Close the resolver box at the back of a servomotor. The box's machined rim is the datum; distances run outward from it, positions from the shaft axis, seen from the motor.

The box is a blunt cross, 155 mm over its arms, each arm 78 mm wide at its end. A rubber gasket, 2.5 mm thick and 3.5 mm wide, lies on the rim and seals well at 1.9 mm, no tighter. Four M4 × 20 socket screws go in at (71, −33.5) and its quarter turns, outside the gasket; their tapped faces lie 7 mm below the rim. A plug inside stands 6.4 mm out past the rim. Nothing of the motor may reach more than 15 mm out. The lid comes off for service, sees dust and splash, and must not be overtightened by a careless fitter. Quantity: 6,000 a year.

The fitter must not be able to crush the gasket, so the lid carries four posts, 8.9 mm long, that meet the tapped faces metal to metal. They fix the gap at 7 mm less than their length, 1.9 mm, and squeeze the gasket by 24%. They also locate the lid.

With posts, a hollow and a curved outline, the part suits die casting in aluminium A380 at this volume. It is painted and needs no machining. The sides have 2° of draft.

The lid is 9.5 mm high with a 3 mm top, so it ends 11.4 mm from the rim. The hollow is 6.5 mm deep and leaves 2 mm over the plug.

Each screw head sits in a 7.6 mm pocket, 0.4 mm below the surface. The screw then has 6 mm of thread in the box.

CAD program (build123d, mm):

```python
"""Lid. Its own rim is at z = 0, 1.9 outside the box's rim, and +z points into the motor; x and y are the brief's.

BOX_Z (the box's rim) and NOTCH_Z (the tapped faces) count from a face inside the motor; only their difference is used.
"""

import math
from build123d import *

BOX_Z = -105
BOX_TIP = (77.5, 39)
BOX_WAIST = 53.5
BOX_R = 6
BOX_WALL = 3.5
LID_SCREW_AT = (71, -33.5)
NOTCH_R = 5
NOTCH_Z = -98
GASKET_GAP = 1.9
LID_H, LID_WALL, LID_EDGE_R, LID_DRAFT = 9.5, 3, 2.5, 2
LID_POST_D, LID_HOLE, LID_SINK_D, LID_SEAT_Z = 8.6, 4.5, 7.6, -5.1


def polar(r, angle):
    return r * math.cos(math.radians(angle)), r * math.sin(math.radians(angle))


def slope(length, angle):
    return length * math.tan(math.radians(angle))


def pinwheel(at, count=4):
    """The point, turned evenly about the axis."""
    return [polar(math.hypot(*at), math.degrees(math.atan2(at[1], at[0])) + k * 360 / count) for k in range(count)]


def corners(points):
    """Each corner of an outline (x, y) or (x, y, radius), anticlockwise: place, radius, way in, way out and the angle turned."""
    area = sum(a[0] * b[1] - b[0] * a[1] for a, b in zip(points, [*points[1:], points[0]]))
    points = points if area > 0 else points[::-1]
    for before, p, after in zip([points[-1], *points], points, [*points[1:], points[0]]):
        at = Vector(p[:2])
        come, go = (at - Vector(before[:2])).normalized(), (Vector(after[:2]) - at).normalized()
        yield at, p[2] if len(p) > 2 else 0, come, go, math.atan2(come.cross(go).Z, come.dot(go))


def inset(points, by):
    """The outline drawn in by a wall or a draft; its corner radii keep their centres."""
    moved = []
    for at, radius, come, go, turn in corners(points):
        at += Vector(-come.Y - go.Y, come.X + go.X) * by / (1 + math.cos(turn))
        moved.append((at.X, at.Y, radius and max(radius - by * math.copysign(1, turn), 0)))
    return moved


def outline(points):
    """A sketch of lines and tangent arcs through these corners."""
    ends = [(at - come * radius * abs(math.tan(turn / 2)), at + go * radius * abs(math.tan(turn / 2)), come) for at, radius, come, go, turn in corners(points)]
    with BuildSketch(mode=Mode.PRIVATE) as sketch:
        with BuildLine():
            for (start, end, come), (following, *_) in zip(ends, [*ends[1:], ends[0]]):
                if (end - start).length > 1e-6:
                    TangentArc(start, end, tangent=come)
                if (following - end).length > 1e-6:
                    Line(end, following)
        make_face()
    return sketch.sketch


def drafted(points, start, end, draft):
    """The outline at z = start, narrowing by the draft angle on its way to z = end."""
    with BuildPart(mode=Mode.PRIVATE) as body:
        loft([level(start, outline(points)), level(end, outline(inset(points, slope(abs(end - start), draft))))], ruled=True)
    return body.part


def section(points):
    """A half section (radius, z), to be revolved about z."""
    return Plane.XZ * outline(points)


def level(z, sketch):
    return Plane.XY.offset(z) * sketch


def fourfold(points):
    """A quarter of an outline, repeated about the axis."""
    return [(x * c - y * s, x * s + y * c, *rest) for c, s in ((1, 0), (0, 1), (-1, 0), (0, -1)) for x, y, *rest in points]


def box_points():
    tip, side = BOX_TIP
    return fourfold([(tip, -side, BOX_R), (tip, side, BOX_R), (BOX_WAIST, BOX_WAIST, BOX_R)])


def rim_points(wall=0):
    """The box's rim, which passes inside the lid's screws: its outer edge or, with wall, its inner one."""
    tip, side = BOX_TIP
    x, y = LID_SCREW_AT[0] - NOTCH_R, LID_SCREW_AT[1] + NOTCH_R
    flank = side + (tip - x) * (BOX_WAIST - side) / (tip - BOX_WAIST)
    nose = wall + 2.5 if wall else 0.5
    notch = [(x, -flank, nose), (x, y, NOTCH_R - 1.5 * bool(wall)), (tip, y, nose)]
    return inset(fourfold([*notch, (tip, side, max(BOX_R, nose)), (BOX_WAIST, BOX_WAIST, BOX_R)]), wall)


def turned(points):
    """A solid of revolution about z, for use as a pattern feature."""
    with BuildPart(mode=Mode.PRIVATE) as tool:
        revolve(section(points), Axis.Z)
    return tool.part


post = NOTCH_Z - BOX_Z + GASKET_GAP
with BuildPart(mode=Mode.PRIVATE) as room:
    add(drafted(rim_points(BOX_WALL - 0.5), 0, LID_WALL - LID_H, 4))
    fillet(room.edges().group_by(Axis.Z)[0], 1.2)
with BuildPart() as lid:
    add(drafted(box_points(), 0, -LID_H, LID_DRAFT))
    fillet(lid.edges().group_by(Axis.Z)[0], LID_EDGE_R)
    add(room.part, mode=Mode.SUBTRACT)
    # The posts locate the lid and limit the gasket's squeeze
    with Locations(*pinwheel(LID_SCREW_AT)):
        add(turned([(0, -1), (LID_POST_D / 2 + 0.6, -1), (LID_POST_D / 2 + 0.6, 0), (LID_POST_D / 2, 0, 0.6), (LID_POST_D / 2 - 0.4, post), (0, post)]))
        add(turned([(0, post), (LID_HOLE / 2, post), (LID_HOLE / 2 + 0.5, LID_SEAT_Z), (LID_SINK_D / 2, LID_SEAT_Z), (LID_SINK_D / 2 + 0.35, -LID_H), (0, -LID_H)]), mode=Mode.SUBTRACT)

result = lid.part
```
